People walking up to a tilting welding positioner must see at once that its head moves. Please design the sign for the head's front. The front plate is steel, 8 mm thick and painted blue. Its flat part is 577 mm wide, and the lowest 140 mm of its height are free; a brush bracket sits above that. Seen from the front, the brush's stud hangs 168 mm right of the middle and 24 mm off the plate, down to 96 mm above the plate's lower edge, and the welding return cable is bolted to it. The sign must stay legible under weld spatter, grinding dust and wiping with solvent, and must not come loose when the head tilts it face down or when a workpiece knocks it. It carries no load. The plate's rear is hard to reach once the head hangs in the machine. Sixty are needed each year.

Legibility from a distance asks for the largest plain field that fits, so the sign is 500 x 115 mm, which leaves 38 mm at each end of the flat and 25 mm of the free height. A glued film would lift under spatter and solvent. This is a laser-cut plate of 1 mm aluminium 5052, painted yellow to stand out from the blue. A yellow plate alone tells nobody that the head moves, though, so it bears a black warning triangle 90 mm high with an exclamation mark and, beside it, the words MOVING HEAD, KEEP CLEAR in two lines of 25 mm letters, all engraved 0.3 mm deep and filled with black two-pack paint that solvent does not wipe off. They stand in the left 390 mm of the sign, where the brush's stud and cable do not hide them.

Because the plate's rear is hard to reach, the sign is fixed from the front with four 3 mm grooved drive pins, through 3.4 mm holes. The extra 0.4 mm takes up small errors between the two hole patterns. The holes sit 6 mm in from the edges, so the corners are held down and cannot catch on a workpiece, while the middle stays free for the text. Corners are rounded to 2 mm so that they do not cut a hand that wipes the sign.

The part in build123d (millimetres):

```python
"""Warning sign. The origin is at the middle of the head's width and the height of its tilt axis, 96 mm above the front plate's lower edge.
y runs up; the face at z = 0 shows, and x runs to the left as one reads it."""

from build123d import *

SIDES = (-1, 1)
SIGN = (500, 115, (0, -27))
LABEL_T = 1
RIVET_D = 3
RIVET_IN = 6

# Legend, from the middle of the sign as one reads it: x to the right, y up
LEGEND_DEPTH = 0.3  # filled with black two-pack paint
TRIANGLE_H = 90
TRIANGLE_X = -190
TRIANGLE_BAND = 8
MARK_W = 9
LETTER_H = 25
WORDS_X = -126
WORDS = (("MOVING HEAD", 20), ("KEEP CLEAR", -20))


def grid_of(pitch, about=(0, 0)):
    return [(about[0] + i * pitch[0] / 2, about[1] + j * pitch[1] / 2) for i in SIDES for j in SIDES]


def rivets_of(label):
    return grid_of((label[0] - 2 * RIVET_IN, label[1] - 2 * RIVET_IN), label[2])


def triangle_of(h):
    """Corners of an equilateral triangle of height h about its centre."""
    return [(-h / 3 ** 0.5, -h / 3), (h / 3 ** 0.5, -h / 3), (0, 2 * h / 3)]


label = SIGN
font_size = 100 * LETTER_H / Text("H", 100).bounding_box().size.Y  # makes the capitals LETTER_H high

with BuildPart() as plate:
    with BuildSketch():
        with Locations(label[2]):
            RectangleRounded(label[0], label[1], 2)
        with Locations(*rivets_of(label)):
            Circle(RIVET_D / 2 + 0.2, mode=Mode.SUBTRACT)
    extrude(amount=LABEL_T)
    with BuildSketch(Plane(origin=(*label[2], 0), x_dir=(-1, 0, 0), z_dir=(0, 0, -1))):
        with Locations((TRIANGLE_X, -TRIANGLE_H / 6)):
            Polygon(*triangle_of(TRIANGLE_H), align=None)
            Polygon(*triangle_of(TRIANGLE_H - 3 * TRIANGLE_BAND), align=None, mode=Mode.SUBTRACT)
            with Locations((0, 11)):
                SlotOverall(30, MARK_W, rotation=90)  # exclamation mark
            with Locations((0, -13)):
                Circle(MARK_W / 2)  # its dot
        for words, y in WORDS:
            with Locations((WORDS_X, y)):
                Text(words, font_size, align=(Align.MIN, Align.CENTER))
    extrude(amount=LEGEND_DEPTH, dir=(0, 0, 1), mode=Mode.SUBTRACT)  # engraved into the face that shows

result = plate.part
```
